Arcade players steer and push a boxing figure with a hollow pistol, of which this is the right half, 400 a year; hands are on it all day, and may lean on the grip with 300 N, 219 mm behind the muzzle. Measured back from the muzzle, down from the guide rods and out from the seam, it takes a 12 mm rod 24 mm out, an 8 mm trigger pin at 155 back and 14 down, and a 4 mm stop pin 15 mm behind that, both pins fixed in the left half; the trigger link runs 28.6 down, its pin heads 9.3 out. A 24.26 x 1.75 mm coin enters from above at 46.5, rests 14.5 down, is carried back past 70.5, and must leave underneath within 24 of the muzzle. The underside, 51 down, slides over a flat strip, and the closed barrel passes a 29 mm gap.

The shape is free outside and full of pockets inside, so I sand cast it in iron, mill the seam and nickel-plate it against damp hands.

The half is 13 mm thick. The deepest pocket, 9.8 mm for the link's pin heads, leaves 3.2 mm of skin. Half the lean gives 33 N m at the muzzle; on a 69 mm high wall of only that skin it is 13 MPa. A 3 mm boss covers the trigger pins, and the grip is hollowed 8 mm deep, leaving 5 mm.

The coin way is 26 mm high at the ledge and 2.3 mm deep. Beyond the ledge the coin drops onto a floor that falls 5 degrees towards the muzzle.

The stop pin sits in a slot 4.04 mm wide and 0.6 mm longer, which points at the trigger pin. The two pins set the halves in line, even if their spacing scatters. The underside is milled flat.

The model, in CadQuery:

```python
"""Right pistol half. x runs forward and z up, from a point 34 in front of the muzzle and 40 above the guide rods.
The seam is at y = 0, and the half lies on the side of negative y."""

import math
import cadquery as cq


def sin(degrees):
    return math.sin(math.radians(degrees))


def cos(degrees):
    return math.cos(math.radians(degrees))


def tan(degrees):
    return math.tan(math.radians(degrees))


def polar(radius, degrees, centre=(0, 0)):
    return centre[0] + radius * cos(degrees), centre[1] + radius * sin(degrees)


def bearing(point, centre=(0, 0)):
    return math.degrees(math.atan2(point[1] - centre[1], point[0] - centre[0]))


def turned(point, degrees, centre=(0, 0)):
    return polar(math.dist(point, centre), bearing(point, centre) + degrees, centre)


DRAFT = 1.5
STOCK = 1.5  # on machined faces of castings
PLAY = 0.04  # a running pin is smaller than its hole by this
BOND = 0.03  # room for retaining compound round a dowel in iron or brass, which a press fit would split
PUNCH = 80
HINGE_X, HINGE_Z = 164, -11
GUIDE_D, GUIDE_Y, GUIDE_Z, GUIDE_PIN_IN = 12, 24, -40, 8.5
FINGER = (-57.5, -48, 5)
FINGER_PLAY = 0.4
MUZZLE, BARREL_TOP, BARREL_BOTTOM, BELLY, BELLY_REAR, PISTOL_HALF, PISTOL_EDGE = -34, -22, -77, -91, -146, 13, 5
PISTOL_OUTLINE = [(MUZZLE, BELLY - STOCK, 7), (MUZZLE, BARREL_TOP, 7), (-221, BARREL_TOP, 25), (-267, -58, 9), (-254, -84, 25), (-291, -178, 12), (-241, -184, 10),
                  (-220, -118, 40), (-217, BARREL_BOTTOM, 4), (BELLY_REAR, BARREL_BOTTOM, 4), (BELLY_REAR, BELLY - STOCK, 7)]  # x, z, corner radius
BELLY_FLAT = (BELLY_REAR + 6, MUZZLE)  # milled parallel to the guide rods, to run over the wear strip
GRIP_HOLLOW, GRIP_HOLLOW_DEEP = [(-225, -54, 6), (-249, -58, 6), (-245, -88, 12), (-270, -154, 6), (-242, -156, 6), (-228, -116, 20)], 8
GUARD_FRONT, GUARD_REAR, GUARD_BOTTOM, GUARD_R, GUARD_BAR, GUARD_HALF = -143, -236, -140, 28, 6, 5  # it stops 25 short of the wall
SOCKET_L, SOCKET_W, SOCKET_OUT = 17, 21, 34
PISTOL_SCREWS = [(-44, -58), (-151, -34), (-223, -39), (-263, -168)]
COIN_WAY = 25
COIN_DEEP = 2.3
COIN_FLOOR, COIN_SLOT_X, COIN_GAUGE, COIN_PIN_X, COIN_PIN = -54.5, -80.5, 21.5, -95.5, (4, 4)
COIN_LEDGE, COIN_TURN = -104.5, 20
COIN_RAMP, COIN_LIP, COIN_ROOF, COIN_LEAD = (-145, -79.9), (-58, -87.6), -62, 4  # the lip is inside the cabinet at every advance
COIN_BEVEL = 0.8  # on the edges that a falling coin crosses
TRIGGER_AT = (-189, -54)
TRIGGER_ARM = 15
TRIGGER_TAIL = 15
TRIGGER_W = 6
TRIGGER_ROOM = [(-172, -84, 0), (-172, -58, 6), (-178, -46, 0), (-178, -31, 4), (-201, -31, 6), (-213, -44, 6), (-213, -84, 0)]
TRIGGER_PIN, TRIGGER_STOP, TRIGGER_STOP_R, TRIGGER_POCKET, TRIGGER_BOSS = (8, 20), (4, 20), 15, 5.7, 3
TRIGGER_PIN_ROOM, TRIGGER_STOP_SLOT = 0.5, 0.6  # beyond each end of the two pins; between the centres of the stop's slot
LINK_H = 9
LINK_WAY = 8.3
LINK_HEAD_WAY = 9.8
TRIGGER_SPRING = dict(wire=0.6, outer=5.8, active_coils=13, free_length=28, fitted_length=24)
FRONT = (58, -28)
LEVER_Y, LEVER_ARM, LEVER_NOSE_R, LEVER_NOSE_X = 4, 30, 4, 1.1
ROD_X = 21
ROD_LEAN = 10
CAP_L = 12
LEFT_SOLE = 6
ROD_SPRING = dict(wire=0.5, outer=6.6, active_coils=11, free_length=32, fitted_length=26)
CRANK_R = 7.5


def rounded_outline(corners, y=0):
    """A closed wire through corners (x, z, radius)."""
    outline = cq.Workplane("XZ", origin=(0, y, 0))
    for a, b, c in zip([corners[-1], *corners], corners, [*corners[1:], corners[0]]):
        bend = (bearing(c, b) - bearing(b, a) + 180) % 360 - 180
        radius = b[2]
        reach = radius * tan(abs(bend) / 2)
        start = polar(reach, bearing(a, b), b)
        outline = outline.moveTo(*start) if b is corners[0] else outline.lineTo(*start)
        if radius:
            middle = polar(radius / cos(bend / 2) - radius, bearing(b, a) + bend / 2 + math.copysign(90, bend), b)
            outline = outline.threePointArc(middle, polar(reach, bearing(c, b), b))
    return outline.close()


def signed_area(corners):
    return sum(a[0] * b[1] - a[1] * b[0] for a, b in zip(corners, [*corners[1:], corners[0]])) / 2


def arm_outline(a, ra, b, rb, y=0):
    """Two round ends joined by their tangents."""
    way, spread = bearing(b, a), math.degrees(math.acos((ra - rb) / math.dist(a, b)))
    return (
        cq.Workplane("XZ", origin=(0, y, 0))
        .moveTo(*polar(ra, way + spread, a))
        .threePointArc(polar(ra, way + 180, a), polar(ra, way - spread, a))
        .lineTo(*polar(rb, way - spread, b))
        .threePointArc(polar(rb, way, b), polar(rb, way + spread, b))
        .close()
    )


def drafted(corners, y, height):
    """A prism on corners (x, z, radius) that narrows away from its plane, as a pattern must."""
    lose, turn, top = height * tan(DRAFT), math.copysign(90, signed_area(corners)), []
    for a, b, c in zip([corners[-1], *corners], corners, [*corners[1:], corners[0]]):
        bend = (bearing(c, b) - bearing(b, a) + 180) % 360 - 180
        radius = b[2] and b[2] - math.copysign(lose, bend * turn)
        top.append((*polar(lose / cos(bend / 2), bearing(b, a) + bend / 2 + turn, b), radius))
    return between(rounded_outline(corners, y), rounded_outline(top, y - height))


def drafted_arm(a, ra, b, rb, y, height, draft=DRAFT):
    lose = height * tan(draft)
    return between(arm_outline(a, ra, b, rb, y), arm_outline(a, ra - lose, b, rb - lose, y - height))


def between(foot, top):
    return cq.Workplane(obj=cq.Solid.makeLoft([foot.val(), top.val()], True))


def block(xs, ys, zs):
    """The box between these limits."""
    limits = (xs, ys, zs)
    return cq.Workplane("XY", origin=tuple(min(v) for v in limits)).box(*(abs(b - a) for a, b in limits), centered=False)


def oblong(xs, ys, radius=0):
    """Corners of the rectangle between these limits."""
    return [(xs[0], ys[0], radius), (xs[1], ys[0], radius), (xs[1], ys[1], radius), (xs[0], ys[1], radius)]


def slot(a, b, width):
    """A straight slot between two centres."""
    return arm_outline(a, width / 2, b, width / 2)


def in_rod_frame(point):
    """x and z, across and along the arm rods, of a point of the boxer's side view."""
    return turned((point[0] - ROD_X, point[1]), ROD_LEAN)


def from_rod_frame(point):
    x, z = turned(point, -ROD_LEAN)
    return x + ROD_X, z


CAP_TOP = LEFT_SOLE - ROD_SPRING["fitted_length"]


def rod_lift(angle):
    """How far an arm rod has risen when its arm is up by that angle."""
    return CRANK_R * (sin(angle - PUNCH / 2) + sin(PUNCH / 2))


LEVER_NOSE = from_rod_frame((LEVER_NOSE_X, CAP_TOP - CAP_L - LEVER_NOSE_R))
LEVER_REACH, NOSE_RISE = math.dist(LEVER_NOSE, FRONT), in_rod_frame(LEVER_NOSE)[1] - in_rod_frame(FRONT)[1]
LEVER_SWING = math.degrees(math.asin((NOSE_RISE + rod_lift(PUNCH)) / LEVER_REACH) - math.asin(NOSE_RISE / LEVER_REACH))
TRIGGER_SWING = 2 * math.degrees(math.asin(LEVER_ARM * sin(LEVER_SWING / 2) / TRIGGER_ARM))
TRIGGER_EYE = polar(TRIGGER_ARM, TRIGGER_SWING / 2 - 90, (TRIGGER_AT[0] - HINGE_X, TRIGGER_AT[1] - HINGE_Z))

COIN_PIN_AT = (COIN_PIN_X, COIN_FLOOR + COIN_GAUGE + COIN_PIN[0] / 2)
GUIDE_START = MUZZLE - SOCKET_L
TRIGGER_SPRING_Z = TRIGGER_AT[1] + TRIGGER_TAIL
TRIGGER_SPRING_X = TRIGGER_AT[0] + TRIGGER_W / 2 / cos(TRIGGER_SWING / 2) - (TRIGGER_TAIL - TRIGGER_SPRING["outer"] / 2) * tan(TRIGGER_SWING / 2)
TRIGGER_STOP_AT = (TRIGGER_AT[0] - TRIGGER_STOP_R, TRIGGER_AT[1])


def pistol_casting():
    rear, top = GUARD_REAR, BARREL_BOTTOM + 4
    inner = (GUARD_FRONT - GUARD_BAR, GUARD_BOTTOM + GUARD_BAR)
    guard = [(GUARD_FRONT, top, 0), (GUARD_FRONT, GUARD_BOTTOM, GUARD_R), (rear, GUARD_BOTTOM, 0), (rear, inner[1], 0),
             (*inner, GUARD_R - GUARD_BAR), (inner[0], top, 0)]
    socket = oblong((GUIDE_START - 0.6, MUZZLE + 0.6), (GUIDE_Z - SOCKET_W / 2 - 0.6, GUIDE_Z + SOCKET_W / 2 + 0.6), 2)
    return (
        drafted(PISTOL_OUTLINE, STOCK, PISTOL_HALF + STOCK)
        .faces("<Y").edges().fillet(PISTOL_EDGE)
        .union(drafted(guard, STOCK, GUARD_HALF + STOCK))
        .union(drafted(socket, STOCK, SOCKET_OUT + STOCK))
        .union(drafted_arm(TRIGGER_AT, 9, TRIGGER_STOP_AT, 7, STOCK, STOCK + PISTOL_HALF + TRIGGER_BOSS))  # over the trigger's two pins
        .cut(drafted(GRIP_HOLLOW, STOCK, GRIP_HOLLOW_DEEP + STOCK))
    )


def pistol_pockets():
    """What is milled into the seam of a half: name, outline, depth."""
    link_z, throw = TRIGGER_EYE[1] + HINGE_Z, TRIGGER_ARM * sin(TRIGGER_SWING / 2)
    seat = TRIGGER_SPRING_X + TRIGGER_SPRING["fitted_length"] - 3.2
    front, rear, top, floor = COIN_SLOT_X + COIN_WAY / 2, COIN_SLOT_X - COIN_WAY / 2, COIN_PIN_AT[1] + COIN_PIN[0] / 2 + 0.5, COIN_FLOOR
    over, outside = FINGER[1] + FINGER[2] / 2 + FINGER_PLAY, MUZZLE + 6
    coin_way = [(front, BARREL_TOP + 6, 0), (front, over, 0), (outside, over, 0), (outside, floor, 0),
                (COIN_LEDGE, floor, 0), (COIN_LEDGE, floor - 3, 0), (COIN_LIP[0] + 6, COIN_ROOF, 0), (outside, COIN_ROOF, 0),
                (outside, BELLY - 6, 0), (COIN_LIP[0], BELLY - 6, 0), (*COIN_LIP, 0), (*COIN_RAMP, COIN_TURN), (COIN_RAMP[0], top, 3.1),
                (rear, top, 0), (rear - COIN_LEAD, BARREL_TOP, 0), (rear - COIN_LEAD, BARREL_TOP + 6, 0)]
    return [("trigger room", rounded_outline(TRIGGER_ROOM), TRIGGER_POCKET),
            ("link way", slot((TRIGGER_AT[0] - throw, link_z), (outside, link_z), LINK_H + 1.4), LINK_WAY),
            ("link pin way", slot((TRIGGER_AT[0] - throw, link_z), (TRIGGER_AT[0] + throw, link_z), LINK_H), LINK_HEAD_WAY),
            ("spring way", slot((TRIGGER_AT[0] - 1, TRIGGER_SPRING_Z), (seat, TRIGGER_SPRING_Z), 6.4), LEVER_Y + 3.2),
            ("spring seat", slot((seat, TRIGGER_SPRING_Z - 3), (seat, TRIGGER_SPRING_Z + 3), 6.4), LEVER_Y + 3.2),
            ("coin way", rounded_outline(coin_way), COIN_DEEP)]


def coin_bevel():
    """The lower edge of the link way, that a falling coin crosses."""
    z = TRIGGER_EYE[1] + HINGE_Z - LINK_H / 2 - 0.7
    start, end, radius = (COIN_RAMP[0] + 9, z + 1), (COIN_LEDGE - 6, z + 1), 1 + COIN_BEVEL
    return drafted_arm(start, radius, end, radius, -COIN_DEEP, COIN_BEVEL + 0.5, draft=45)


PISTOL_SCREW_SEAT = 10
TRIGGER_STOP_DEEP = TRIGGER_STOP[1] / 2 + TRIGGER_PIN_ROOM


def trigger_stop_slot():
    """The stop's seat in the right half. It points at the trigger pin, so the two pins set the halves to each other and never fight."""
    x, z = TRIGGER_STOP_AT
    return slot((x - TRIGGER_STOP_SLOT / 2, z), (x + TRIGGER_STOP_SLOT / 2, z), TRIGGER_STOP[0] + PLAY)


def trigger_pin_hole():
    """A reamed hole, with the drill's point beyond its depth."""
    d, depth = TRIGGER_PIN[0], TRIGGER_PIN[1] / 2 + TRIGGER_PIN_ROOM
    return (
        cq.Workplane("XY", origin=(TRIGGER_AT[0], 0, TRIGGER_AT[1]))
        .polyline([(0, 0), (d / 2, 0), (d / 2, -depth), (0, -depth - 0.3 * d)])
        .close()
        .revolve(360, (0, 0, 0), (0, 1, 0))
    )


half = (
    pistol_casting()
    .cut(block((-300, 0), (0, 5), (-200, 0)))
    .cut(block(BELLY_FLAT, (0, -PISTOL_HALF), (BELLY - 5, BELLY)))
)
for name, outline, depth in pistol_pockets():
    half = half.cut(outline.extrude(depth))
half = half.cut(coin_bevel())

half = half.cut(trigger_stop_slot().extrude(TRIGGER_STOP_DEEP)).cut(trigger_pin_hole())

screw_seats = cq.Workplane("XZ", origin=(0, -PISTOL_SCREW_SEAT, 0)).pushPoints(PISTOL_SCREWS).circle(8 / 2).extrude(5)
screw_holes = cq.Workplane("XZ").pushPoints(PISTOL_SCREWS).circle(4.5 / 2).extrude(PISTOL_HALF + 1)
half = half.cut(screw_seats).cut(screw_holes)

guide_hole = cq.Workplane("YZ", origin=(MUZZLE + 0.5, -GUIDE_Y, GUIDE_Z)).circle((GUIDE_D + BOND) / 2).extrude(-(SOCKET_L + 2.5))
guide_pin_hole = (
    cq.Workplane("XY", origin=(GUIDE_START + GUIDE_PIN_IN, -GUIDE_Y, GUIDE_Z + SOCKET_W / 2))
    .circle(3 / 2)
    .extrude(-(SOCKET_W + 1))
)
half = half.cut(guide_hole).cut(guide_pin_hole)

result = half
```
